A servo's second reduction needs a wheel that turns round a fixed hood, 7 mm across and 3.5 mm high, topped by a 4.2 mm boss up to 5.1 mm, with heights measured from the deck on which the hood stands. A steel pinion of 11 teeth, module 0.3 and shift 0.45 drives it 52:11 at 9.5 mm centres; there the room for its teeth is from 1.2 to 3.05 mm, and higher up a 7 mm pinion turns on that same neighbouring axis. Above the boss the wheel must carry a coaxial pinion of 10 teeth, module 0.4 and shift 0.4, whose stub, 4.4 mm across the tips, reaches from 5.2 up to a shoulder at 6.95, with 0.26 N m at stall and 1,230 rpm, 100,000 times a year.

The teeth must run low and the pinion sits high, with a fixed hood between, so the wheel becomes a hat. The rim has 52 teeth, 1.3 mm wide, from 1.5 to 2.8 mm. A hub of 9.4 mm rises from it to the shoulder at 6.95 mm.

Inside, it is bored 7.6 mm, which leaves at least 0.3 mm round the hood. The top is 1.6 mm thick and has a toothed bore for the pinion's stub, 0.02 mm tight on the tips.

This shape is turned from bar and hollowed, then broached and hobbed. The hub is 2.6 mm inside the tooth roots, so the hob has room beside it. Phosphor bronze of hard temper suits the steel pinion; the tooth force is 0.26 N m / 7.84 mm = 33 N.

The centres are 0.05 mm over the unshifted distance, so the teeth take a shift of -0.28 and are 16.03 mm across the tips.

The model, in CadQuery:

```python
"""Second wheel. Hat-shaped: it turns over the hood of the motor pinion.

It stands on z = 0, the rim's underside, 1.5 mm above the deck. WHEEL_2_Z and HAT_TOP are heights from the servo's base, where the deck is at 24.
"""

import math
import cadquery as cq

CENTRES_2 = 9.5
STAGE_2 = (0.3, 11, 52, 0.45, CENTRES_2, 0.06)
STAGE_3 = (0.4, 10, 37, 0.4, CENTRES_2, 0.04)
PRESSURE_ANGLE, PINION_BACKLASH = 20, 0.01  # the wheel takes the rest
WHEEL_2_Z = (25.5, 26.8)
HAT_D, HAT_BORE, HAT_TOP, HAT_T = 9.4, 7.6, 30.95, 1.6  # the second wheel's raised hub
STUB_2 = (4.4, 3.6)
STUB_PRESS = 0.02  # on the tips alone, so that the pinion's bore keeps its size
CHAMFER = 0.3


def polar(radius, degrees):
    return radius * math.cos(math.radians(degrees)), radius * math.sin(math.radians(degrees))


def span(heights):
    return heights[1] - heights[0]


def involute(angle):
    return math.tan(angle) - angle


def pinion_of(stage):
    module, teeth, _, shift, _, _ = stage
    return module, teeth, shift, PINION_BACKLASH


def wheel_of(stage):
    """Its shift is what the centres leave after the pinion's."""
    module, pinion_teeth, teeth, pinion_shift, centres, backlash = stage
    pressure, mean_teeth = math.radians(PRESSURE_ANGLE), (pinion_teeth + teeth) / 2
    working = math.acos(module * mean_teeth * math.cos(pressure) / centres)
    both_shifts = mean_teeth * (involute(working) - involute(pressure)) / math.tan(pressure)
    return module, teeth, round(both_shifts - pinion_shift, 2), round(backlash - PINION_BACKLASH, 2)


def tip_d(gear):
    module, teeth, shift, _ = gear
    return module * (teeth + 2 + 2 * shift)


def half_tooth(gear, radius):
    """Half the angle of an involute tooth at a radius."""
    module, teeth, shift, backlash = gear
    pressure, pitch_r = math.radians(PRESSURE_ANGLE), module * teeth / 2
    here = math.acos(min(1, pitch_r * math.cos(pressure) / radius))
    thickness = module * (math.pi / 2 + 2 * shift * math.tan(pressure)) - backlash
    return math.degrees(thickness / (2 * pitch_r) + involute(pressure) - involute(here))


def gear_outline(gear):
    """Involute teeth with rounded roots, the first one on +x."""
    module, teeth, _, _ = gear
    pitch, tip = 360 / teeth, tip_d(gear) / 2
    root = tip - 2.25 * module
    foot = root + 0.3 * module
    flank = (foot, (foot + tip) / 2, tip)
    outline = cq.Workplane("XY").moveTo(*polar(foot, -half_tooth(gear, foot)))
    for k in range(teeth):
        middle = k * pitch
        rising, falling = ([polar(r, middle + side * half_tooth(gear, r)) for r in flank] for side in (-1, 1))
        outline = (
            outline.threePointArc(rising[1], rising[2])
            .threePointArc(polar(tip, middle), falling[2])
            .threePointArc(falling[1], falling[0])
            .threePointArc(polar(root, middle + pitch / 2), polar(foot, middle + pitch - half_tooth(gear, foot)))
        )
    return outline.close()


def serration(pinion, stub):
    """Corners of the broached bore that takes a pinion's stub teeth: tight on their tips, size for size on their flanks."""
    outer, inner = (stub[0] - STUB_PRESS) / 2, stub[1] / 2
    flank = (inner, (inner + outer) / 2, outer)
    corners = (*((r, -1) for r in flank), (outer, 0), *((r, 1) for r in flank[::-1]))
    return [polar(r, k * 360 / pinion[1] + side * half_tooth(pinion, r)) for k in range(pinion[1]) for r, side in corners]


HAT_H = HAT_TOP - WHEEL_2_Z[0]

rim = gear_outline(wheel_of(STAGE_2)).extrude(span(WHEEL_2_Z))
hub = cq.Workplane("XY").circle(HAT_D / 2).extrude(HAT_H).faces(">Z").edges().chamfer(CHAMFER)
bore = cq.Workplane("XY").circle(HAT_BORE / 2).extrude(HAT_H - HAT_T)
broach = cq.Workplane("XY").polyline(serration(pinion_of(STAGE_3), STUB_2)).close().extrude(HAT_H)

result = rim.union(hub).cut(bore).cut(broach)
```
